- Holds a satellite receiver with a built-in compass on top of a drone's mast.
- Datum: the mast's axis and the receiver's flat underside.
- Below: a carbon rod, 4 mm in diameter, on the axis. Its end stands 5 mm under the datum face.
- Above: the receiver, 60 mm across and 34 g, centred on the axis.
- The receiver's 3 mm cable leaves its underside 20 mm from the axis, straight down, and must stay free.
- Load: 1 N in a hard landing, plus vibration from the rotors.
- Nothing magnetic near the compass.
- Outdoors, dry. One for each aircraft, 150 a year.

A compass rules out magnetic steel, and the load is tiny, so I turn the seat from 6061-T6 bar and bond both joints without screws.

The top is a 34 mm disc. It gives the receiver about 900 mm² of glue, and its edge stops 1.5 mm short of the cable. Below the 3 mm rim, a shallow cone runs in to an 8 mm neck, which keeps weight off the mast's tip.

The neck has a 4.1 mm socket, 11 mm deep. That leaves 0.05 mm of glue round the rod and almost three rod diameters of grip, so the receiver stands square. With a total height of 16 mm, 5 mm of metal remains over the rod's end.

CAD program (FreeCAD, mm):

```python
"""Antenna seat. z = 0 is the neck's lower end; the receiver's underside lies on z = 16."""

import FreeCAD as App
import Part
from FreeCAD import Vector

BOND = 0.1
MAST_D = 4
MAST_SEAT_H = 16
MAST_SOCKET = 11


def half_section(*points):
    """The (radius, height) outline of a round piece."""
    corners = [Vector(r, 0, z) for r, z in points]
    return Part.Face(Part.makePolygon(corners + corners[:1]))


PZ = Vector(0, 0, 1)

profile = half_section((0, 0), (3.5, 0), (4, 0.5), (4, 10), (17, MAST_SEAT_H - 3), (17, MAST_SEAT_H), (0, MAST_SEAT_H))
seat = profile.revolve(Vector(0, 0, 0), PZ, 360)
seat = seat.cut(Part.makeCylinder((MAST_D + BOND) / 2, MAST_SOCKET, Vector(0, 0, 0), PZ))

result = seat
Part.show(result)
```
